The two front wheels of a robot vacuum share one axle, and this piece holds that axle and lets it swivel endlessly under the body. Heights are from the axle's centre.

The body's roof is at 13 mm, with an 8.2 mm bore up to 17 mm, where the gearbox floor begins. A nylon washer, 16 mm outside, 8.4 mm inside and 1.6 mm thick, runs against the roof. A 3 mm upright shaft comes down the swivel axis and ends in a mitre gear of 6.15 mm radius, whose back is at 7.8 mm. An equal gear sits on the 3 mm axle. The wheel hubs' inner faces are 10 mm to each side of the swivel axis.

About 2.5 N of the robot's weight passes through, among dust and hair. If the wheels jam, the gear teeth push the upright shaft up with 7 N and the axle fore-and-aft with 27 N. The axle with its gear and wheels must go in from below, already assembled, and a cover then closes the bottom. 100,000 a year.

An axle that arrives with its wheels on can't be threaded through holes, so the carrier is split at the axle's centre. It holds the upper halves of two 3.2 mm bores, and the weight presses the axle into them.

Acetal slides well on steel and on the nylon washer, so the moulding is its own bearing. An 8 mm hollow journal turns in the body's bore and also guides the upright shaft. It ends 0.2 mm below the gearbox floor, so the washer takes the load. A 13 mm shoulder under the washer carries it.

The housing is 19.6 mm wide, which leaves 0.2 mm to each wheel hub. Its ends are rounded to a 16 mm radius about the swivel. Walls are about 1.75 mm, and the ceiling clears the upright gear's back by 0.2 mm and stops it when the teeth lift it. Two bosses, 12.8 mm ahead of and behind the swivel axis, take the cover's screws clear of the gears. Everything draws straight out of the mould.

CAD program (CadQuery, mm):

```python
"""Carrier. z is up from the floor, so the axle's centre is at z = 12; the swivel axis is at x = y = 0, and the axle lies along x."""

import math
import cadquery as cq

WALL = 1.8  # shells
DRAFT = 1
SEAT_DRAFT = 0.6  # ribs, bores and deep walls
PLAY = 0.2  # running fit of the steel shaft and axle in their bores, on the diameter
LEAD = 0.3  # lead-in chamfer
SMALL_PILOT = 1.75
SMALL_BOSS = 4.8
WHEEL_D = 24
AXLE_Z = WHEEL_D / 2
SHAFT_D = 3
WELL_TOP = 25
JOURNAL_D = 8
THRUST_D = 16
THRUST_T = 1.6
CARRIER_R, CARRIER_W, CARRIER_TOP, CARRIER_SCREW_Y = 16, 19.6, 21.8, 12.8
CASE_Z = 29
END_PLAY = 0.2


def lean(height, draft=DRAFT):
    return height * math.tan(math.radians(draft))


def turned(points, at=(0, 0)):
    """A profile of (radius, height) points revolved about z."""
    return cq.Workplane("XZ").polyline(points).close().revolve(360, (0, 0), (0, 1)).translate((*at, 0))


def drafted(grow, wide, narrow, draft=DRAFT):
    """The carrier's outline, a disc with two flats, drawn from its full size at height wide to height narrow."""
    r, x, inset = CARRIER_R + grow, CARRIER_W / 2 + grow, lean(abs(narrow - wide), draft)
    disc = turned([(0, wide), (r, wide), (r - inset, narrow), (0, narrow)])
    flats = (
        cq.Workplane("XZ")
        .polyline([(-x, wide), (x, wide), (x - inset, narrow), (-x + inset, narrow)])
        .close()
        .extrude(1.5 * CARRIER_R, both=True)
    )
    return disc.intersect(flats)


def post(at, d, tip, foot, draft=SEAT_DRAFT):
    """A boss of diameter d at its tip, which widens to its foot."""
    return turned([(0, tip), (d / 2, tip), (d / 2 + lean(abs(tip - foot), draft), foot), (0, foot)], at)


def pilot(at, d, mouth, end):
    """A cored hole with a lead-in and draft; it has its size 2.5 in from the mouth."""
    way, r = 1 if end > mouth else -1, d / 2 + lean(2.5, SEAT_DRAFT)
    return turned([(0, mouth), (r + LEAD, mouth), (r, mouth + way * LEAD), (r - lean(abs(end - mouth), SEAT_DRAFT), end), (0, end)], at)


CARRIER_SCREWS = [(0, -CARRIER_SCREW_Y), (0, CARRIER_SCREW_Y)]

ceiling, shoulder = CARRIER_TOP - WALL, WELL_TOP - THRUST_T
journal_top = CASE_Z - END_PLAY

carrier = drafted(0, AXLE_Z, CARRIER_TOP).faces(">Z").edges().fillet(1.5)
carrier = carrier.cut(drafted(-WALL + 0.05, AXLE_Z, ceiling, SEAT_DRAFT))
for at in CARRIER_SCREWS:
    carrier = carrier.union(post(at, SMALL_BOSS + 0.2, AXLE_Z, ceiling, DRAFT))

# thrust shoulder and journal
carrier = carrier.union(
    turned([
        (0, CARRIER_TOP),
        ((THRUST_D - 3) / 2, CARRIER_TOP),
        ((THRUST_D - 3) / 2, shoulder),
        (JOURNAL_D / 2, shoulder),
        (JOURNAL_D / 2 - lean(journal_top - shoulder, SEAT_DRAFT), journal_top),
        (0, journal_top),
    ])
)
carrier = carrier.faces(">Z").edges().chamfer(LEAD)

for at in CARRIER_SCREWS:
    carrier = carrier.cut(pilot(at, SMALL_PILOT, AXLE_Z, ceiling))
axle = cq.Workplane("YZ").center(0, AXLE_Z).circle((SHAFT_D + PLAY) / 2).extrude(CARRIER_W, both=True)
carrier = carrier.cut(pilot((0, 0), SHAFT_D + PLAY + 0.05, ceiling, CASE_Z)).cut(axle)

result = carrier
```
